Please design the static seal between a pool robot's motor housing and its lid. If it leaks, the robot is scrap.

The lid has a groove 4.6 mm wide and 1.6 deep. Its centreline is a rectangle of 75.4 × 247.4 mm with corner radii of 7.7. The housing's flat flange closes on the lid face to face, drawn down by 14 screws no more than about 50 mm apart. Both are glass-filled plastic, so the closing force must stay moderate.

Outside is chlorinated water of 10 to 35 °C, at most 3 m deep (29 kPa); inside is dry air. The joint is normally closed once, at the factory. 20,000 a year.

Because the faces meet, the groove sets the squeeze and screw torque doesn't. Sheet of 2 mm is pressed to 1.6, a fifth of its thickness, which seals 29 kPa without bowing plastic flanges.

Rubber keeps its volume, so the groove must have room for the bulge. A strip 3 mm wide has 3 × 2 = 6 mm² of section; at 1.6 mm high it becomes about 3.75 mm wide. In the 4.6 mm groove some 0.4 mm stays free on each side.

EPDM resists chlorinated water and takes little set. The ring is flat and of one thickness, so it is die-cut from sheet: no joint in the loop, no flash on the sealing faces and a cheap tool. It follows the groove's centreline, with the same 7.7 mm radius at the corners, and lies in place without glue.

CAD program (FreeCAD, mm):

```python
"""Box gasket."""

import FreeCAD as App
import Part
from FreeCAD import Vector

BOX_X = 35
BOX_Y = 121
GASKET_W = 3
GASKET_T = 2
GASKET_OUT = 2.7


def oblong(u, v, r):
    """A plate of half sizes u and v, centred on the origin, with its upright edges rounded by r."""
    plate = Part.makeBox(2 * u, 2 * v, GASKET_T, Vector(-u, -v, 0))
    upright = [e for e in plate.Edges if e.BoundBox.ZLength > GASKET_T / 2]
    return plate.makeFillet(r, upright)


def gasket_ring(width):
    """A ring along the inner edge of the box's sealing face."""
    outer = GASKET_OUT + width / 2
    inner = GASKET_OUT - width / 2
    return oblong(BOX_X + outer, BOX_Y + outer, 5 + outer).cut(
        oblong(BOX_X + inner, BOX_Y + inner, 5 + inner)
    )


gasket = gasket_ring(GASKET_W)

result = gasket
Part.show(result)
```
